- Closes the front of a 40 mm air cylinder, and guides and seals its 16 mm piston rod.
- Datum: the housing's front face, z outward.
- Housing: 40 mm bore up to z -6.2, a lead-in for the O-ring that widens to 40.8 mm at z -5.5, then a 42 mm seat. The groove for a DIN 472 42 × 1.75 circlip starts at z -4.
- Air enters the bore between z -10.7 and -8.7.
- At the end of the stroke an elastic ring, 25 mm outside and 19 mm inside, strikes this part at z -9 with up to 6.8 kN.
- Bought parts to house: bush 16 × 18 × 6, U-cup 16 × 22 × 3, and an O-ring 37 × 1.5 against the bore.
- A moving plate comes down to z 6.
- 10 bar, proof 15 bar, -20 to 70 °C.
- Quantity: 3,000 a year.

Every working surface is round and shares the rod's axis, so the cover is turned from 6061-T6 bar. Spigot, bush seat and seal groove are cut in one chucking, then the piece is anodised.

The length is a sum: bush 6 mm sunk 0.3, a 1.2 mm wall, 3.3 mm of seal groove and a 1.2 mm outer wall make 12 mm. From z -9 that ends at z 3, clear of the plate. The part outside the circlip narrows to a 28 mm boss, with a 1.5 mm root radius to spread the knock.

The O-ring groove is 37.7 mm at its root, which squeezes the cord by (1.5 − 1.15)/1.5 = 23%. It seals in the 40 mm bore, so the ring never rests over the circlip groove.

The flange is 1.4 mm thick and stops 0.1 mm below that groove, so the circlip can always enter. Strength at 6.8 kN is to be tested.

The part in CadQuery (millimetres):

```python
"""Rod cover. Origin: the middle of the inner face."""

import cadquery as cq

BORE = 40
BREAK = 0.3  # edge breaks and small lead-ins
SEAT_D = 42
CLIP_LIP = 2.15  # face to groove: short of the standard's 3.8, so the body is of 6061, and the groove is left bare
CLIP_GROOVE_W = 1.85
FLANGE_ROOM = 1.5  # shoulder to groove
FRONT_SEAT = CLIP_LIP + CLIP_GROOVE_W + FLANGE_ROOM
SPIGOT_D, SPIGOT_L = BORE - 0.05, 3.5
FLANGE_D, FLANGE_T = SEAT_D - 0.2, FLANGE_ROOM - 0.1  # stays under the groove, so that the circlip always enters
FLANGE_CHAMFER = 0.3  # under the flange: it clears the R0.4 that the tool leaves in the corner of the seat
GLAND_DEPTH, GLAND_W = 1.15, 2.15  # squeezes the cord by 16 to 27%
GLAND_LAND = 0.6  # flange to O-ring groove
BOSS_D, BOSS_PROUD, BOSS_R = 28, 3, 0.8
BOSS_ROOT_R = 1.5  # as large as the lugs of the closed circlip allow
ROD_CLEAR_D = 16.5
ROD_BUSH_OD = 18
ROD_BUSH_L = 6
ROD_BUSH_SUNK = 0.3
ROD_SEAL_OD = 22
ROD_SEAL_GROOVE_W = 3.3
ROD_SEAL_WALL = 1.2  # groove to the top of the boss
ROD_COVER_L = SPIGOT_L + FRONT_SEAT + BOSS_PROUD


def rims(part, d, z):
    """The round edges of diameter d that lie at this height."""
    return part.edges("%CIRCLE").filter(
        lambda e: abs(2 * e.radius() - d) < 0.001 and abs(e.Center().z - z) < 0.001)


def disc(d, z, height):
    """A cylinder of diameter d, from z upward."""
    return cq.Workplane("XY", origin=(0, 0, z)).circle(d / 2).extrude(height)


def ring(inner_d, outer_d, z, width):
    """The room of a turned groove, from z upward."""
    return cq.Workplane("XY", origin=(0, 0, z)).circle(outer_d / 2).circle(inner_d / 2).extrude(width)


cover = (
    disc(BOSS_D, 0, ROD_COVER_L)
    .union(disc(SPIGOT_D, 0, SPIGOT_L))
    .union(disc(FLANGE_D, SPIGOT_L, FLANGE_T))
    .cut(ring(BORE - 2 * GLAND_DEPTH, BORE, SPIGOT_L - GLAND_LAND - GLAND_W, GLAND_W))
)
cover = rims(cover, BOSS_D, ROD_COVER_L).fillet(BOSS_R)
cover = rims(cover, BOSS_D, SPIGOT_L + FLANGE_T).fillet(BOSS_ROOT_R)
cover = (
    cover
    .cut(disc(ROD_CLEAR_D, 0, ROD_COVER_L))
    .cut(disc(ROD_BUSH_OD, 0, ROD_BUSH_SUNK + ROD_BUSH_L))
    .cut(disc(ROD_SEAL_OD, ROD_COVER_L - ROD_SEAL_WALL - ROD_SEAL_GROOVE_W, ROD_SEAL_GROOVE_W))
)
cover = (
    rims(cover, SPIGOT_D, 0)
    .add(rims(cover, ROD_BUSH_OD, 0))
    .add(rims(cover, ROD_CLEAR_D, ROD_COVER_L))
    .chamfer(BREAK)
)
cover = rims(cover, FLANGE_D, SPIGOT_L).chamfer(FLANGE_CHAMFER)

result = cover
```
